Four screws hold a cloth back panel to the waist frame of a walking aid. This part keeps them from pulling through the cloth. Measure from the middle of the back and the height of the hip axis.

1. The screws stand at ±30 mm, at heights of 25 and 65 mm. Each runs in a 6 mm bush under a washer 12 mm across, and the washer must bear fully on this part.
2. The frame can pull on each screw with 100 N.
3. The part is sewn to the panel's front, under a foam pad, and must not be felt through it: 2 mm thick at most.
4. Nothing stiff may lie within 20 mm of the spine between heights 30 and 60.
5. It has to survive sweat, washing and repeated bending.
6. We need 1,500 a year.

One frame-shaped sheet ties all four screws together, so a pull on one spreads along the panel; four loose patches would each load their own bit of cloth. PP sheet 1.5 mm thick bends without cracking, ignores sweat and can be stitched through. A steel-rule die cuts it in one stroke.

The sheet is 82 × 62 mm with 10 mm corners, centred at height 45. Each washer then has 5 mm of plastic beyond it at the outer edges. A window 44 × 38 mm leaves the spine free, and still keeps 2 mm between its sides and the washers.

The holes are 6.2 mm, an easy fit on the bushes. Under a washer that leaves 113 − 30 = 83 mm² of plastic, so 100 N presses with 1.2 MPa.

CAD program (CadQuery, mm):

```python
"""Belt stiffener."""

import cadquery as cq

STIFFENER_T = 1.5
BELT_BUSH_D = 6
BELT_SCREWS = [(x, z) for x in (-30, 30) for z in (25, 65)]

BELT_STIFFENER = (
    cq.Workplane("XY", origin=(0, 45, 0))
    .rect(82, 62)
    .extrude(STIFFENER_T)
    .edges("|Z")
    .fillet(10)
)
BELT_WINDOW = (
    cq.Workplane("XY", origin=(0, 45, 0))
    .rect(44, 38)
    .extrude(STIFFENER_T)
    .edges("|Z")
    .fillet(8)
)
holes = (
    cq.Workplane("XY")
    .pushPoints(BELT_SCREWS)
    .circle((BELT_BUSH_D + 0.2) / 2)
    .extrude(STIFFENER_T)
)

result = BELT_STIFFENER.cut(BELT_WINDOW).cut(holes)
```
